The right wall of a robot's outer shell is the last piece to close it. The rest is 1.21 mm mild steel sheet, painted after joining, and no seam may show.

Measure back from the shell's front face and up from the floor. Nose and rear wall wrap round the corners and end 40 and 486 mm back. The wall reaches from 96 to 328 mm up. A sensor slot stays open from 190 to 236 mm up, over the first 228 mm. Above it the wall runs right to the front and meets a folded brow with a 2 mm outside radius.

The slot's floor has its top at 190 mm, with tabs 12 mm wide and 1.21 thick, 60 and 190 mm back. The brow has a tab in the top 12 mm of the front corner. Three of the eight lugs that hold the shell on the robot's base are spot-welded inside the wall, near its lower edge; besides its share of the shell's weight, the wall bears only hand pressure. 300 a year.

Invisible seams call for butt joints ground flush, so the panel has the same thickness and metal as its neighbours: 1.21 mm DC01. It stays flat and is only laser-cut, which leaves no bend error at the seams. It weighs about 0.9 kg.

The outline is a C round the sensor slot. Below the slot the panel starts at the nose seam, 40 mm back; above it, it runs on to the front face. The lower front corner there is rounded to 2 mm, like the brow's fold.

The neighbours' tabs set the panel's place before welding. Two notches in the slot's lower edge, 12.2 mm wide and one sheet deep, take the floor's tabs with 0.1 mm play at each side and leave their tops level with the edge. A notch 12 mm high in the top front corner takes the brow's tab. The welder needs no measuring there.

The model, in OpenSCAD:

```openscad
// Side panel. The front is toward -y, and y = 0 lies 250 mm behind the shell's front face; z = 0 is the floor and x = 0 the middle of the sheet.

$fn = 96;

T_SKIN = 1.21;
LENGTH = 500;
HEIGHT = 328;
Z_SKIRT = 96;
Z_SLOT = 190;
Z_BROW = 236;
SLOT_END = -22;
NOSE_SEAM = -210;  // where the right side is welded in
REAR_SEAM = 236;
BROW_BEND = 0.8;
TAB_W = 12;
TAB_PLAY = 0.2;
FLOOR_TABS_Y = [-190, -60];

front = -LENGTH / 2;

// points of an arc about c, from angle a0 to a1
function arc(c, r, a0, a1) =
    [for (a = [a0 : 360 / $fn : a1]) c + r * [cos(a), sin(a)]];

// drawn with y across and z up
module outline() {
    r = BROW_BEND + T_SKIN;
    difference() {
        polygon(concat(
            [[NOSE_SEAM, Z_SKIRT], [REAR_SEAM, Z_SKIRT], [REAR_SEAM, HEIGHT], [front, HEIGHT]],
            arc([front + r, Z_BROW + r], r, 180, 270),
            [[SLOT_END, Z_BROW], [SLOT_END, Z_SLOT], [NOSE_SEAM, Z_SLOT]]
        ));
        for (y = FLOOR_TABS_Y)
            translate([y, Z_SLOT])
                square([TAB_W + TAB_PLAY, 2 * T_SKIN], center = true);
        translate([front, HEIGHT])
            square([2 * T_SKIN, 2 * TAB_W], center = true);
    }
}

rotate([90, 0, 90])
    linear_extrude(height = T_SKIN, center = true)
        outline();
```
